Dust, splashes and petrol must stay out where a servo's aluminium case meets the plastic parts above and below it. One ring goes in each joint, so we need 40,000 a year.

Take the aluminium's flat end face as datum. Its outline is 57 × 29.5 mm, with flat sides and ends of 31.6 mm radius. Nine cooling grooves, 1.7 mm wide, cut 0.55 mm into one end. In the lower joint a rubber grommet, flush with the face, fills a 7 mm notch in the other end. The plastic part stops on a hard land and leaves a gap 0.7 mm high, open to the outside. Behind the gap's edge the plastic has a groove from 0.45 to 1.2 mm inside the outline, with its floor 1.2 mm from the aluminium. The land is the groove's inner wall, and is cut through for 2.2 mm at each screw hole.

Four small screws, on 47.2 × 22.2 mm, close the joint. The plastic must not bow between them. The ring is fitted by hand and should stay in place while the parts are brought together. Nothing may stick out of the gap far enough to catch.

Petrol and oil point to NBR, and a closed ring of this outline is compression moulded in one piece.

The section does two jobs. A bead 0.7 mm wide and 1.5 mm high stands in the groove. Stretched over the land, it is 1% lower, 1.485 mm. With 1.2 mm between groove floor and aluminium it is squeezed by 0.285 mm, or 19%, and the hard land fixes that figure. At the cooling grooves 0.65 mm of the bead's width still has aluminium under it. On the grommet it meets rubber that gives way: bead and grommet are 1.485 + 3.7 = 5.185 mm high in 1.2 + 3.5 = 4.7 mm of room, so the squeeze there is only some 9%. That is about the least for a static seal, and the joint's weakest place. Its rounded edges help it into the groove. The land measures 54.6 × 27.1 mm. A bead moulded to that size would lie against it without grip, and the upper ring could drop out of its groove during assembly. So the ring is moulded 2% smaller, 53.5 × 26.6 mm inside the bead, and is stretched over the land.

A thin skirt runs outward from the bead and fills the gap, so grit cannot pack there. It is 0.6 mm thick in a 0.7 mm gap and, with the ring stretched, stops 0.06 mm short of the outline. The gap is open outward, so squeezed rubber has somewhere to go. The ring's section is 1.24 mm² as moulded and 1.21 mm² when stretched, and the room up to the outline is 1.22 mm², so the squeezed skirt ends about level with the outline, or comes out by some 0.06 mm if the groove's corners stay empty: too little to catch.

The long sides have 47 mm between screws. A soft grade, 40 Shore A, keeps the bead's push low enough not to bow the plastic.

CAD program (build123d, mm):

```python
"""Seam seal. A bead that seals, and a skirt that fills the seam; origin in the middle of the seam.

The aluminium's face is at z = -0.35, and the plastic's groove is on the +z side.
Drawn as moulded, 2% smaller than it lies on the land.

40 Shore A: soft enough that the covers do not bow between the screws."""

import math
from build123d import *

LENGTH, WIDTH, END_R, CORNER_R = 55.9, 29, 31, 0.6  # the case's 57 x 29.5 and 31.6, less 2% so that the ring grips the land
END_X = LENGTH / 2 - END_R  # centre of the +x end's curve
FIT = 0.1
SEAM = 0.7
SEAL_BEAD, SEAL_H, SEAL_GROOVE, LAND_INSET = 0.7, 1.5, 0.5, 1.2  # the bead is stretched over the land and stands in a groove, squeezed 19%


def plan(inset=0, corner=CORNER_R):
    """The unstretched outline from above: flat sides and curved ends."""
    y = WIDTH / 2 - inset
    x, tip = END_X + math.sqrt((END_R - inset) ** 2 - y**2), LENGTH / 2 - inset
    with BuildSketch() as outline:
        with BuildLine():
            for side in (1, -1):
                ThreePointArc((side * x, -y), (side * tip, 0), (side * x, y))
                Line((-x, side * y), (x, side * y))
        make_face()
        if corner:
            fillet(outline.vertices(), corner)
    return outline.sketch


def band(inset, width):
    """A strip along the unstretched outline."""
    with BuildSketch() as strip:
        add(plan(inset, width + CORNER_R))
        add(plan(inset + width), mode=Mode.SUBTRACT)
    return strip.sketch


def cord_seal(inset, width, height):
    """A ring of rounded cord along the unstretched outline."""
    with BuildPart() as seal:
        extrude(band(inset, width), height / 2, both=True)
        fillet(seal.faces().filter_by(Plane.XY).edges(), 0.45 * width)
    return seal.part


with BuildPart() as seal:
    with BuildSketch():
        add(plan(FIT / 2))
        add(plan(LAND_INSET - SEAL_BEAD / 2), mode=Mode.SUBTRACT)
    extrude(amount=(SEAM - FIT) / 2, both=True)
    with Locations((0, 0, SEAL_GROOVE / 2)):
        add(cord_seal(LAND_INSET - SEAL_BEAD, SEAL_BEAD, SEAL_H))

result = seal.part
```
